Design the deck that carries the gears of a small steering servo; 10,000 a year, dry and greased. Datum: centre of the case's underside, x toward the motor.

- Case, 40.5 x 21: lower band ends at z 10.8 (wall 1.3; past x 3.4 it is solid round the motor), top cover starts at 12.5 (wall 1.1). 1.7 mm screws pass at (±17.9, ±8.1).
- Output axis (-11.5, 0): bearing 9 x 2.5, underside z 10; over it a 14.6 mm wheel, from z 12.75. Below the bearing a 10 mm square potentiometer, z 5.4 to 8.9, with a 4.4 mm bush to z 9.6 and a screw at (-9, -7.2).
- Gear pins, counted from the motor: third, 1.5 mm, at (-3.69, 4.06); second, 1.5 mm, at (-2.28, -2.59); first, 1.2 mm, at (3.37, 1.87). Their gears start at z 12.7, 17.65 and 20.75. The top cover holds the pins' upper ends, to z 25.3.
- Motor: 17 mm at (9.7, 0), face z 19, with a 5 mm boss to z 20.
- The third pin's 10.2 mm wheel, z 17.65 to 20.45, passes 0.4 mm from the motor.
- Circuit board: z 2.8 to 3.6, x -17.6 to 0.4.

Worst load: 150 N at z 15 and 60 N at z 19 on the third pin, and 150 N on the bearing.

One part should place the motor and the foot of every gear's axis, because gear centres are what matter here. Injection moulding in PBT-GF30 gives the many bosses at once and is stiff enough to hold pins. Moulded seats scatter by about 0.1 mm, too much for a 0.03 mm bearing press, so all seats are milled afterwards in one set-up.

The plate is 1.2 mm thick. A lip rises into the top cover and a spigot drops into the band, each 0.9 mm. Pins stand in blind seats 3.1, 4.05 and 1.15 mm deep, in bosses that end 0.1 mm under their gears. Ribs 0.9 mm wide run from the bearing boss to one 1.5 mm pin and on to the other.

A bridge over the motor centres its boss and carries the short pin. It is open at both sides and has a window where the wheel passes, since 0.4 mm leaves no room for a wall. The windows' edges lean 3 degrees, so the mould's halves can shut there. Underneath are the potentiometer's pocket and four pegged posts for the board.

CAD program (build123d, mm):

```python
"""Gear deck."""

from math import acos, atan2, cos, degrees, hypot, radians, sin, tan
from typing import NamedTuple
from build123d import *

CASE_L, CASE_W, CORNER_R = 40.5, 21, 1.4
Z_DECK = 10.8
Z_COVER = 12.5
DRAFT = 0.5
SEAM = 0.12
LEAD_IN = 0.3
INSIDE_R = 0.4
ROOT_R = 0.25
SCREW_X, SCREW_Y = 17.9, 8.1
SCREW_HOLE_D = 2
PILOT_D = 1.45
SCREWS = [(sx * SCREW_X, sy * SCREW_Y) for sx in (-1, 1) for sy in (-1, 1)]
WALL = 1.1
SCREW_BOSS_R = 1.9
RIB_T = 0.9
DECK_T, LIP_H, LIP_T, LIP_GAP, LIP_CHAMFER, LIP_END, LIP_BREAK = 1.2, 0.9, 0.8, 0.1, 0.2, 15, 8
BRIDGE_R, BRIDGE_END, BRIDGE_W, BRIDGE_T, MOTOR_GAP = 9.5, 9.3, 15, 1, 0.1
WHEEL_GAP, WINDOW_W, WINDOW_CORE, SIDE_CORE = 0.25, 4.8, (3, 5.9), (11.4, 16)
SHUT_DRAFT = 3  # in the bridge's windows, where the mould's halves shut on each other
PIN_BOSS_D, THRUST_D, POCKET_H, POT_FIT, POT_HOLE_D, POT_BOSS_D, POT_PILOT_L = 3.9, 2.9, 2.2, 0.15, 4.43, 3.4, 5.7
THRUST_CHAMFER = 0.35  # on the first and second pins' bosses, where the next wheel's teeth pass over them
POST_D = 2.2
PEG_D = 1
PEG_TIP_D = 0.8
SPIGOT_END = 2.4
POSTS = [(x, y) for x in (-13.4, -1.2) for y in (-7.8, 7.8)]
BAND_WALL = 1.3
BAND_BOSS_R = 2.1
BAND_FIT = 0.2


class Gear(NamedTuple):
    """Involute spur teeth that stand from height z over a face width, thinned by their backlash; a wheel grips its pinion by press."""
    module: float
    teeth: int
    shift: float
    z: float
    face: float
    addendum: float = 1
    backlash: float = 0.008
    press: float = 0.015

    @property
    def tip_r(self):
        return self.module * (self.teeth / 2 + self.addendum + self.shift)

    @property
    def root_r(self):
        return self.module * (self.teeth / 2 - 1.25 + self.shift)

    @property
    def top(self):
        return self.z + self.face


class Pin(NamedTuple):
    """A hardened axle that stands in a blind seat of the deck; all three end at one height, in the top cover."""
    d: float
    length: float

    @property
    def z(self):
        return Z_PIN_TOP - self.length


FIRST_SHIFT = 0.25
SHIFT = 0.3
PINION_ADDENDUM = 0.95
MOTOR_PINION = Gear(0.3, 9, FIRST_SHIFT, 21.85, 3, PINION_ADDENDUM, backlash=0.015)  # module 0.3 is the finest hob
WHEEL_1 = Gear(0.3, 35, -FIRST_SHIFT, 22.5, 2.35, backlash=0.045, press=0.04)
PINION_1 = Gear(0.3, 10, SHIFT, 20.75, 1.75, PINION_ADDENDUM)
WHEEL_2 = Gear(0.3, 38, -SHIFT, 20.8, 1.35, backlash=0.022)
PINION_2 = Gear(0.4, 10, SHIFT, 17.65, 3.15, PINION_ADDENDUM)
WHEEL_3 = Gear(0.4, 24, -SHIFT, 17.65, 2.8, backlash=0.024)
PINION_3 = Gear(0.4, 9, SHIFT, 12.7, 4.95, PINION_ADDENDUM)
OUTPUT_WHEEL = Gear(0.4, 35, -SHIFT, 12.75, 4.5, backlash=0.016)
BORE_CHAMFER = 0.1
END_PLAY = 0.1
AXLE_1, AXLE_2, AXLE_3, Z_PIN_TOP = Pin(1.2, 5.8), Pin(1.5, 11.8), Pin(1.5, 15.8), 25.3  # loose needle rollers, 0 to 0.002 under
PIN_PRESS = 0.01
ANGLE_3, ANGLE_2 = 27.5, -78  # bearings from the output to the third pin, and on to the second
OUTPUT = (-11.5, 0)
LOWER_BEARING, Z_LOWER = (5, 9, 2.5), 10  # MR95
SEAT_WALL = 1.3
SEAT_LAND = 0.5
SEAT_RELIEF = 0.2
SEAT_PRESS = 0.03
MOTOR = (9.7, 0)
MOTOR_D = 17
MOTOR_L = 17.8
Z_MOTOR = 1.2
MOTOR_BOSS_D = 5
MOTOR_BOSS_PLAY = 0.02
POT_W = 10
POT_H = 3.5
POT_EAR_T = 0.8
POT_EAR = (2.5, -7.2)
Z_POT = 5.4
BOARD_T = 0.8
Z_BOARD = 2.8


def polar(radius, angle, centre=(0, 0)):
    return centre[0] + radius * cos(radians(angle)), centre[1] + radius * sin(radians(angle))


def heading(a, b):
    return degrees(atan2(b[1] - a[1], b[0] - a[0]))


def centres(pinion, wheel):
    return pinion.module * (pinion.teeth + wheel.teeth) / 2


def corner(a, reach_a, b, reach_b):
    """The point left of the line from a to b that lies at these distances from both."""
    span = hypot(b[0] - a[0], b[1] - a[1])
    return polar(reach_a, heading(a, b) + degrees(acos((reach_a**2 + span**2 - reach_b**2) / (2 * reach_a * span))), a)


PIN_3 = polar(centres(PINION_3, OUTPUT_WHEEL), ANGLE_3, OUTPUT)
PIN_2 = polar(centres(PINION_2, WHEEL_3), ANGLE_2, PIN_3)
PIN_1 = corner(PIN_2, centres(PINION_1, WHEEL_2), MOTOR, centres(MOTOR_PINION, WHEEL_1))
WINDOW = Location(polar(WHEEL_3.tip_r + WHEEL_GAP, heading(PIN_3, MOTOR), PIN_3), heading(PIN_3, MOTOR))
Z_MOTOR_FACE = Z_MOTOR + MOTOR_L
Z_POT_TOP = Z_POT + POT_H
BASE_WALL = BAND_WALL + BAND_FIT
POT_SCREW = (OUTPUT[0] + POT_EAR[0], OUTPUT[1] + POT_EAR[1])
GEARS = [(PIN_1, AXLE_1, PINION_1, WHEEL_1), (PIN_2, AXLE_2, PINION_2, WHEEL_2), (PIN_3, AXLE_3, PINION_3, WHEEL_3)]
UP = (Align.CENTER, Align.CENTER, Align.MIN)


def level(z):
    return Plane.XY.offset(z)


def drafted(plan, start, end, angle=DRAFT):
    """A plan drawn from one height to another, narrowing on the way by the draft angle."""
    pull = Plane((0, 0, start), z_dir=(0, 0, end - start))
    walls = []
    for face in plan.faces():
        prism = Solid.extrude(level(start) * face, (0, 0, end - start))
        walls.append(prism.draft([f for f in prism.faces() if abs(f.normal_at().Z) < 0.5], pull, angle))
    return walls


def upright(at):
    """The axis through a point of the plan, and the half plane in which a profile about it is drawn."""
    return Axis((*at, 0), (0, 0, 1)), Plane.XZ.offset(-at[1]).shift_origin((*at, 0))


def rims(part, z, radius):
    """The round edges of one radius at one height."""
    return [e for e in part.edges().filter_by(GeomType.CIRCLE) if abs(e.arc_center.Z - z) < 1e-4 and abs(e.radius - radius) < 1e-3]


def edges_at(part, z):
    """The edges that lie flat at one height."""
    return [e for e in part.edges() if all(abs((e @ t).Z - z) < 1e-4 for t in (0, 0.5, 1))]


def room(wall, boss_r, end=None, radius=INSIDE_R):
    """The inside of the case within a wall and round the four screw bosses, as far as x = end."""
    with BuildSketch() as plan:
        Rectangle(CASE_L - 2 * wall, CASE_W - 2 * wall)
        with Locations([(x * (1 + boss_r / SCREW_X), y * (1 + boss_r / SCREW_Y)) for x, y in SCREWS]):
            RectangleRounded(4 * boss_r, 4 * boss_r, boss_r, mode=Mode.SUBTRACT)
        if end is not None:
            with Locations((end, 0)):
                Rectangle(CASE_L, CASE_W, align=(Align.MIN, Align.CENTER), mode=Mode.SUBTRACT)
        if radius:
            fillet([v for v in plan.vertices() if abs(v.X) > CASE_L / 2 - wall - 0.01 or abs(v.Y) > CASE_W / 2 - wall - 0.01], radius)
    return plan.sketch


def bearing_seat(radius, mouth, floor, hole_r, end):
    """Half section of a seat with its lead-in and the hole behind it; the shoulder bears on the outer ring only."""
    way = 1 if floor > mouth else -1
    land, relief = radius - SEAT_LAND, floor + way * SEAT_RELIEF
    with BuildSketch() as section:
        Polygon((0, mouth), (radius + LEAD_IN, mouth), (radius, mouth + way * LEAD_IN), (radius, floor),
                (land, floor), (land, relief), (hole_r, relief), (hole_r, end), (0, end), align=None)
    return section.sketch


def bridge_window():
    """The opening under the bridge through which the third wheel nears the motor."""
    with BuildSketch() as plan, Locations(WINDOW), Locations((-DECK_T, 0)):
        Rectangle(*WINDOW_CORE, align=(Align.MIN, Align.CENTER))
    return drafted(plan.sketch, Z_DECK, Z_MOTOR_FACE, SHUT_DRAFT)


def motor_room():
    """The deck's bore round the motor, squared at both sides so that the bridge's walls end blunt."""
    motor_r, height = MOTOR_D / 2 + MOTOR_GAP, Z_MOTOR_FACE - Z_DECK
    with BuildPart() as bore:
        with Locations((*MOTOR, Z_DECK)):
            Cone(motor_r + height * tan(radians(DRAFT)), motor_r, height, align=UP)
        with BuildSketch(mode=Mode.PRIVATE) as sides, Locations(MOTOR):
            Rectangle(*SIDE_CORE)
        add(drafted(sides.sketch, Z_DECK, Z_MOTOR_FACE, SHUT_DRAFT))
    return bore.part


plate, seat_r = Z_DECK + DECK_T, (LOWER_BEARING[1] - SEAT_PRESS) / 2
seat_top, bridge_top = Z_LOWER + LOWER_BEARING[2], Z_MOTOR_FACE + BRIDGE_T
pocket = POT_W + 2 * POT_FIT
shaft, section = upright(OUTPUT)
with BuildPart() as deck:
    with BuildSketch(level(Z_DECK)):
        RectangleRounded(CASE_L, CASE_W, CORNER_R)
    extrude(amount=Z_COVER - Z_DECK, taper=DRAFT)
    chamfer(deck.edges().group_by(Axis.Z)[-1], SEAM)
    # A lip, broken where the output wheel passes, locates the top cover, and a spigot the middle case
    extrude(level(Z_COVER) * room(WALL + LIP_GAP, SCREW_BOSS_R + LIP_GAP, LIP_END), LIP_H)
    chamfer(deck.edges().group_by(Axis.Z)[-1], LIP_CHAMFER)
    extrude(level(plate) * room(WALL + LIP_GAP + LIP_T, SCREW_BOSS_R + LIP_GAP + LIP_T, radius=0), 2 * LIP_H, mode=Mode.SUBTRACT)
    with Locations((*OUTPUT, Z_COVER)):
        Box(CASE_W, LIP_BREAK, LIP_H, align=UP, mode=Mode.SUBTRACT)
    extrude(level(Z_DECK) * room(BASE_WALL, BAND_BOSS_R + BAND_FIT, SPIGOT_END), -LIP_H)
    chamfer(deck.edges().group_by(Axis.Z)[0], LIP_CHAMFER)
    extrude(level(Z_DECK) * room(BASE_WALL + LIP_T, BAND_BOSS_R + BAND_FIT + LIP_T, radius=0), -LIP_H, mode=Mode.SUBTRACT)
    # The bridge over the motor is open at both sides and toward the third wheel
    with BuildSketch(mode=Mode.PRIVATE) as bridge:
        with Locations(MOTOR):
            Circle(BRIDGE_R)
            with Locations((BRIDGE_END, 0)):
                Rectangle(CASE_L, BRIDGE_W, align=(Align.MAX, Align.CENTER), mode=Mode.INTERSECT)
        with Locations(WINDOW):
            Rectangle(MOTOR_D, WINDOW_W, align=(Align.MAX, Align.CENTER), mode=Mode.SUBTRACT)
    add(drafted(bridge.sketch, plate, bridge_top))
    with BuildSketch(level(bridge_top)), Locations(PIN_1):
        Circle(THRUST_D / 2)
    extrude(amount=PINION_1.z - END_PLAY - bridge_top)
    chamfer(rims(deck, PINION_1.z - END_PLAY, THRUST_D / 2), THRUST_CHAMFER)
    # Bearing boss, pin bosses and their ribs; the tall boss is tied to the bridge
    with BuildSketch(level(plate)), Locations(OUTPUT):
        Circle(seat_r + SEAT_WALL)
    extrude(amount=seat_top - plate, taper=DRAFT)
    with BuildSketch(level(plate)):
        with Locations(OUTPUT):
            Rectangle(RIB_T, CASE_W - 2 * WALL - LIP_T)
            Rectangle(centres(PINION_3, OUTPUT_WHEEL), RIB_T, rotation=ANGLE_3, align=(Align.MIN, Align.CENTER))
        with Locations(PIN_3):
            Rectangle(centres(PINION_2, WHEEL_3), RIB_T, rotation=ANGLE_2, align=(Align.MIN, Align.CENTER))
    extrude(amount=seat_top - plate)
    for pin, pinion in ((PIN_2, PINION_2), (PIN_3, PINION_3)):
        with BuildSketch(mode=Mode.PRIVATE) as boss, Locations(pin):
            Circle(PIN_BOSS_D / 2)
        add(drafted(boss.sketch, plate, pinion.z - END_PLAY))
    chamfer(edges_at(deck, PINION_2.z - END_PLAY), THRUST_CHAMFER)
    with BuildSketch(mode=Mode.PRIVATE) as tie, Locations(PIN_2):
        Rectangle(PIN_BOSS_D, 2 * RIB_T, rotation=heading(PIN_2, MOTOR), align=(Align.MIN, Align.CENTER))
    add(drafted(tie.sketch, plate, PINION_2.z - END_PLAY - 2 * LEAD_IN))
    fillet([e for e in edges_at(deck, plate) if e.center().X < LIP_END + 1], ROOT_R)
    # Underneath: the potentiometer's pocket and screw boss, the foot of the third pin and the board's posts
    with BuildSketch(level(Z_DECK)), Locations(OUTPUT):
        RectangleRounded(pocket + 2 * RIB_T, pocket + 2 * RIB_T, RIB_T)
    extrude(amount=Z_POT_TOP - POCKET_H - Z_DECK)
    with BuildSketch(level(Z_DECK)), Locations(PIN_3):
        Circle(PIN_BOSS_D / 2)
    extrude(amount=AXLE_3.z - RIB_T - Z_DECK)
    with BuildSketch(level(Z_DECK)), Locations(POT_SCREW):
        Circle(POT_BOSS_D / 2)
    extrude(amount=Z_POT + POT_EAR_T - Z_DECK, taper=2 * DRAFT)
    with BuildSketch(level(Z_DECK)), Locations(POSTS):
        Circle(POST_D / 2)
    extrude(amount=Z_BOARD + BOARD_T - Z_DECK, taper=2 * DRAFT)
    with Locations(level(Z_BOARD - LEAD_IN)), Locations(POSTS):
        Cone(PEG_TIP_D / 2, PEG_D / 2, BOARD_T + LEAD_IN, align=UP)
    with BuildSketch(level(Z_POT_TOP)), Locations(OUTPUT):
        Rectangle(pocket, pocket)
    extrude(amount=-POT_H, mode=Mode.SUBTRACT)
    chamfer([e for e in edges_at(deck, Z_POT_TOP - POCKET_H) if abs(e.length - pocket) < 0.01], LEAD_IN)
    # Seats and holes
    with BuildSketch(section):
        add(bearing_seat(seat_r, seat_top, Z_LOWER, POT_HOLE_D / 2, Z_POT_TOP))
    revolve(axis=shaft, mode=Mode.SUBTRACT)
    add([motor_room(), *bridge_window()], mode=Mode.SUBTRACT)
    with Locations((*MOTOR, Z_MOTOR_FACE)):
        Cylinder((MOTOR_BOSS_D + MOTOR_BOSS_PLAY) / 2, BRIDGE_T, align=UP, mode=Mode.SUBTRACT)
        Cone(MOTOR_BOSS_D / 2 + LEAD_IN, MOTOR_BOSS_D / 2 - LEAD_IN, 2 * LEAD_IN, align=UP, mode=Mode.SUBTRACT)
    for at, axle, pinion, wheel in GEARS:
        with Locations((*at, axle.z)):
            Cylinder((axle.d - PIN_PRESS) / 2, pinion.z - axle.z, align=UP, mode=Mode.SUBTRACT)
        chamfer(rims(deck, pinion.z - END_PLAY, (axle.d - PIN_PRESS) / 2), BORE_CHAMFER)
    with Locations((*POT_SCREW, Z_POT)):
        Cylinder(PILOT_D / 2, POT_PILOT_L, align=UP, mode=Mode.SUBTRACT)
    with Locations(level(Z_DECK)), Locations(SCREWS):
        Cylinder(SCREW_HOLE_D / 2, Z_COVER - Z_DECK, align=UP, mode=Mode.SUBTRACT)

result = deck.part
```
